- Needed: 300 a year, two for each driverless vehicle, left and right.
- It carries a 0.83 kg lidar above a plastic tower roof and ties it to a metal arm below, so the plastic doesn't aim it.
- Datum: the lidar's axis, and the roof's top face.
- Lidar: 103 across, flat underside, central 1/4-20 screw with an 11 mm head below. A boss 11.6 across and 4 long, 34 from the axis towards the vehicle's middle, clocks it and lets out the lead.
- Roof hole: 90 across. The roof can shift 2 mm sideways.
- A foam ring, 103 by 91 and 6 thick, seals roof to lidar and wants about a third of squeeze.
- Arm: 20 mm square aluminium bar at 50° to the horizontal, its middle 16.5 ahead of the axis, meeting the underside level with the roof's top.
- Rain, sun, and shocks of 2 g.

A flat disc does all of this. The arm is aluminium, so the foot is too: 5052-H32 plate, laser cut and TIG welded to the bar. The bar's near side is 6.5 mm from the axis and the screw's head reaches 5.5 mm, so that side must stay free of weld, or the head won't seat. The other three sides give about 66 mm of bead, ample for the 24 N of the lidar's weight and a 2 g shock together.

Thickness sets the seal. With the underside level with the roof, a 4 mm plate squeezes the 6 mm foam by 2 mm. At 84 mm across, the disc fits inside the foam ring and is 3 mm smaller all round than the roof's hole.

The 6.6 mm centre hole takes the 1/4-20 screw. A notch 12 mm wide runs in from the rim to 28 mm from the axis. The 11.6 mm boss sits in it with 0.4 mm of play, which clocks the lidar, and the lead drops out the same way.

The disc is symmetrical about the notch. Turned half round, it still offers plain plate to an arm ahead of the axis, so left and right are the same piece.

CAD program (FreeCAD, mm):

```python
"""Scanner foot. The scanner's lead lies in its notch."""

import FreeCAD as App
import Part
from FreeCAD import Vector

FOOT_D = 84
SCANNER_LEAD = 34
FOOT_T = 4


def pad(w, h, t, r, at=(0, 0)):
    box = Part.makeBox(w, h, t, Vector(at[0] - w / 2, at[1] - h / 2, 0))
    return box.makeFillet(r, [e for e in box.Edges if e.BoundBox.ZLength > t / 2])


foot = Part.makeCylinder(FOOT_D / 2, FOOT_T)
notch = pad(24, 12, FOOT_T, 5.9, (-SCANNER_LEAD - 6, 0))
bore = Part.makeCylinder(6.6 / 2, FOOT_T)

result = foot.cut(notch).cut(bore)
Part.show(result)
```
